A drone's cameras sit in a ball that tilts between two yoke arms. This is the ball's rear half. The datum is the ball's centre, with X aft and Y along the tilt axis.

- The front half ends at X -0.1. There it has a radius of 85 mm and flat sides 63.9 mm from the middle. Its rim is rebated from inside, 3.1 mm deep, leaving an outer wall of 1.15 mm.
- A hub on each side has a 72 mm flange with its outer face at Y ±61. A 56 mm spigot stands out to Y ±65.
- Each flange has M3 threads right through it on a 64 mm circle, at 45 degrees to X.
- The arms' inner faces are at Y ±66. Each arm has a cover outside it, whose rim comes in to Y ±65. The opening round the ball has a radius of 87 mm.
- Rain; 17 N of wind.
- 60 a year.

Rain must stay out of the seam, the hubs and the screw holes. I mould the half in ASA, 2.5 mm thick, and bed both joints and the screws' heads in sealant.

At the seam a lip 1.05 mm thick reaches 3 mm forward into the front half's rebate. It leaves 0.2 mm under the outer wall, so water has to turn a corner through sealant.

The round back leaves the mould freely along X, but flat sides would drag. They open toward the seam by 0.6 degrees, from 63.5 mm at the flange's rim to 63.9 mm. That still leaves 2.1 mm to the yoke arms and 1.1 mm to the rims of their covers.

Half of a 56.2 mm hole on each side fits round the spigot. Two 3.4 mm holes a side take the screws into each flange. The screws must have button heads: these are 1.65 mm high and pass the arms with 0.7 mm to spare, where a 3 mm cap head would strike. The threads lead into the ball, hence the sealant under the heads. The holes lie across the mould's pull, so they are drilled afterwards in a jig.

The part in FreeCAD (millimetres):

```python
"""Ball rear."""

import math

import FreeCAD as App
import Part
from FreeCAD import Vector

X = Vector(1, 0, 0)
Y = Vector(0, 1, 0)
Z = Vector(0, 0, 1)
SIDES = (-1, 1)  # left, right
BOND = 0.1  # bond line
CLEAR = {2.5: 2.9, 3: 3.4, 4: 4.5, 5: 5.5, 6: 6.6}
BALL_R = 85
BALL_SIDE = 63.5
BALL_WALL = 2.5
HOUSING_BOLTS = 32
FLANGE_R = 36
SEAL_SPIGOT = 28
BALL_LAP = 3
BALL_DRAFT = 0.6


def rod(a, b, d):
    return Part.makeCylinder(d / 2, (b - a).Length, a, b - a)


def polar(radius, count=4, start=45):
    return [(radius * math.cos(a), radius * math.sin(a)) for k in range(count) for a in [math.radians(start + 360 * k / count)]]


def ball_flat(x):
    """A flat's distance from the ball's middle: draft opens it toward the seam, from the rim of the hub's flange."""
    return BALL_SIDE + (FLANGE_R - x) * math.tan(math.radians(BALL_DRAFT))


def ball_body(depth):
    """The rear half, this deep under its surface."""
    reach = BALL_R + 1
    flats = [Vector(x, s * (ball_flat(x) - depth), -reach) for x, s in ((BOND, -1), (reach, -1), (reach, 1), (BOND, 1))]
    prism = Part.Face(Part.makePolygon(flats + flats[:1])).extrude(Z * (2 * reach))
    return Part.makeSphere(BALL_R - depth, Vector(0, 0, 0), -Y).common(prism)


def ball_lap(depth, x0, x1):
    """The section at the seam, drawn out straight."""
    r = BALL_R - depth
    y = ball_flat(BOND) - depth
    z = math.sqrt(r**2 - y**2)
    a, b, c, d = Vector(x0, -y, z), Vector(x0, y, z), Vector(x0, y, -z), Vector(x0, -y, -z)
    outline = Part.Wire([
        Part.Arc(a, Vector(x0, 0, r), b).toShape(),
        Part.LineSegment(b, c).toShape(),
        Part.Arc(c, Vector(x0, 0, -r), d).toShape(),
        Part.LineSegment(d, a).toShape(),
    ])
    return Part.Face(outline).extrude(X * (x1 - x0))


def ball_bolts():
    holes = []
    for x, z in polar(HOUSING_BOLTS):
        for s in SIDES:
            if x > 0:
                at, way = Vector(x, s * ball_flat(x), z), Y * -s
                holes.append(rod(at - way, at + way * (BALL_WALL + 1), CLEAR[3]))
    return holes


# A half with flat cheeks and half of each hub's hole; the rear one has a lip
envelope = ball_body(0).fuse(ball_lap(BALL_WALL / 2 + BOND, -BALL_LAP, BOND)).removeSplitter()
room = ball_body(BALL_WALL).multiFuse([
    rod(Y * BALL_R, Y * -BALL_R, 2 * (SEAL_SPIGOT + BOND)),
    ball_lap(BALL_WALL - BOND, -BALL_LAP - 1, BOND),
]).removeSplitter()

half = envelope.cut(room)
for hole in ball_bolts():
    half = half.cut(hole)

result = half.removeSplitter()
Part.show(result)
```
